A roller chain tows a pallet through one special link with long pins. A saddle on the pallet straddles the chain; this part is its outer side and holds the outer pin ends.

Origin midway between the pins, on their axis:

- Two pins, 5.72 mm in diameter and 19.05 mm apart along the chain. They reach 22.1 mm out from the chain's middle; the link's plates end at 13.2 mm.
- A spacer offers a flat face 15 mm from the chain's middle. Two M8 screws pass through it, 17 mm above the pins and 16 mm to either side.
- The saddle must be adjustable by 7 mm each way along the chain.
- Fixed lugs pass 14.5 mm below the pins, and a fixed track 31.3 mm above them.
- Pull: 1 kN along the chain, in both directions.
- 800 a year; oily, dusty place.

A flat plate with two holes and two slots is all this takes: 5 mm S235, laser-cut and blackened, as paint would creep under the screws.

The pins go through 6 mm holes. The plate lies from 15 to 20 mm out, so the pins stand 2 mm proud and are held over its full thickness. If one pin takes the whole 1 kN, it presses with 1000/(5.72 x 5) = 35 MPa.

The slots are 9 x 23 mm, which is M8 clearance plus 7 mm each way. They lie along the pull, so friction must hold. Two screws at 10 kN each with a coefficient of 0.15 hold 1.5 kN each. The pull acts 17 mm below them, so each takes 500 N along the chain and 1000 x 17/32 = 530 N up or down, together 730 N. Friction holds twice the pull.

At 66 mm long the plate keeps 5.5 mm beyond the slots. Its lower edge is 12 mm under the pins, 2.5 mm clear of the lugs. Its upper edge is 27 mm over them, 4.3 mm clear of the track.

The model, in CadQuery:

```python
"""Tow keeper."""

import cadquery as cq

CHAIN_PITCH = 19.05
TOW_L, TOW_Z, TOW_SPACER, KEEPER_T = 66, (-12, 27), (30, 16), 5  # the saddle's length and height, its spacer, and this plate's thickness
TOW_SCREWS, TOW_SCREW_Z, TOW_ADJUST = 32, 17, 7
CLEARANCE = {3: 3.4, 4: 4.5, 5: 5.5, 6: 6.6, 8: 9, 10: 11, 12: 13.5, 16: 17.5}


def both(half):
    return (-half, half)


def mid(span):
    return (span[0] + span[1]) / 2


def size(span):
    return abs(span[1] - span[0])


def tow_cheek(span):
    """One side of the saddle over the chain: two holes take the tow link's pins, and two slots let it be set along the chain."""
    return (
        cq.Workplane("YZ", origin=(min(span), 0, 0))
        .moveTo(0, mid(TOW_Z))
        .rect(TOW_L, size(TOW_Z))
        .extrude(size(span))
        .pushPoints([(y, 0) for y in both(CHAIN_PITCH / 2)])
        .circle(6 / 2)
        .cutBlind(size(span))
        .pushPoints([(y, TOW_SCREW_Z) for y in both(TOW_SCREWS / 2)])
        .slot2D(CLEARANCE[8] + 2 * TOW_ADJUST, CLEARANCE[8])
        .cutBlind(size(span))
    )


result = tow_cheek((TOW_SPACER[0] / 2, TOW_SPACER[0] / 2 + KEEPER_T))
```
